The motor of our underwater thruster needs its outer tube. It holds the stator, gives the stator's heat to the water, and joins the two end pieces. Everything is measured from its front rim.

The stator is 66.09 mm across and sits from 26 to 78.5; it must not turn at 5 N m or creep aft. The front end piece has a 65.9 mm spigot with an O-ring at 9.5 to 12.2, a 66.9 mm step over the first 7 mm, and six radial M3 countersunk screws at 4.5, every 60°. The rear end piece screws in with an M64 x 1 thread between 79 and 85. Its 65.9 mm spigot carries an O-ring at 88.9 to 91.6, and its flange closes on your rear rim at 94. Both flanges are 72 mm across.

Expect salt water and side knocks of 300 N, up to 227 mm behind the front rim. Quantity: 1,000 a year.

Heat and salt water point to anodised 6061-T6, and a round part with several bores is turned. The outside follows the flanges at 72 mm, which leaves a 3 mm wall over the 66 mm bore.

The stator is shrunk in with 0.09 mm of interference. Warmed by 130 K, the bore grows 66 x 23e-6 x 130 = 0.20 mm, so the cold stator drops in freely. It stops against a land at 78.5, and the same land carries the M64 thread, 8 mm long.

The front mouth is 67 mm wide for 7 mm, then ramps down over 1.5 mm, so the O-ring passes the screw holes unsqueezed. The rear end has a similar ramp. The screw holes are 3.4 mm, countersunk to 6 mm.

A 300 N knock at 227 mm makes 68 N m. Through the screw holes, where the wall is 2.5 mm, that is only about 8 MPa.

CAD program (CadQuery, mm):

```python
"""Motor barrel. Z0 is its front rim and Z points aft; the ..._AT values count from a point BAND_L (10 mm) ahead of that rim."""

from math import cos, radians, sin
import cadquery as cq

POD_D = 72
EDGE = 0.3  # broken edge at a seam
LEAD = 0.5  # lead-in chamfer
CLEARANCE = {3: 3.4, 4: 4.5, 5: 5.5}
JOINT_D = 66
RAMP_L = 1.5  # 18 degree ramp that an O-ring enters by
MOUTH_D = 67
BARREL_MOUTH_L = 7
BAND_L = 10
RADIAL_M, RADIAL_AT, RADIAL_ANGLES = 3, 14.5, (30, 90, 150, 210, 270, 330)
RADIAL_SINK_D = 6
STATOR_AT = 36
LAMINATION_T, LAMINATIONS = 0.35, 150
STACK_L = LAMINATION_T * LAMINATIONS
BARREL_END_AT = 104
SHIELD_M = 64
BARREL_THREAD_L = 8


def polar(radius, angle):
    return radius * cos(radians(angle)), radius * sin(radians(angle))


def half_section(*corners):
    """A section to revolve about Z, from (diameter, z) corners."""
    return cq.Workplane("XZ").polyline([(d / 2, z) for d, z in corners]).close()


def bore_mouth(length, way=1):
    """Corners of a bore's wider mouth at z = 0, from the face inward."""
    return [(MOUTH_D + 2 * EDGE, 0), (MOUTH_D, way * EDGE), (MOUTH_D, way * length), (JOINT_D, way * (length + RAMP_L))]


def on_rim(z, radius, angles):
    """Places round a cylinder, each with its Z outward."""
    return [cq.Plane(origin=(*polar(radius, a), z), xDir=(0, 0, 1), normal=(*polar(1, a), 0)) for a in angles]


BARREL_L = BARREL_END_AT - BAND_L
STATOR_SEAT = STATOR_AT + STACK_L - BAND_L

thread_end = STATOR_SEAT + BARREL_THREAD_L
barrel = half_section(
    (POD_D - 2 * EDGE, 0), (POD_D, EDGE), (POD_D, BARREL_L), (JOINT_D + 2 * LEAD, BARREL_L),
    (JOINT_D, BARREL_L - RAMP_L), (JOINT_D, thread_end), (SHIELD_M, thread_end), (SHIELD_M, STATOR_SEAT),
    (JOINT_D, STATOR_SEAT), *bore_mouth(BARREL_MOUTH_L)[::-1],
).revolve(360, (0, 0, 0), (0, 1, 0))
for place in on_rim(RADIAL_AT - BAND_L, POD_D / 2, RADIAL_ANGLES):
    barrel = (
        barrel.copyWorkplane(cq.Workplane(place))
        .pushPoints([(0, 0)])
        .cskHole(CLEARANCE[RADIAL_M], RADIAL_SINK_D, 90, depth=POD_D - JOINT_D)
    )

result = barrel
```
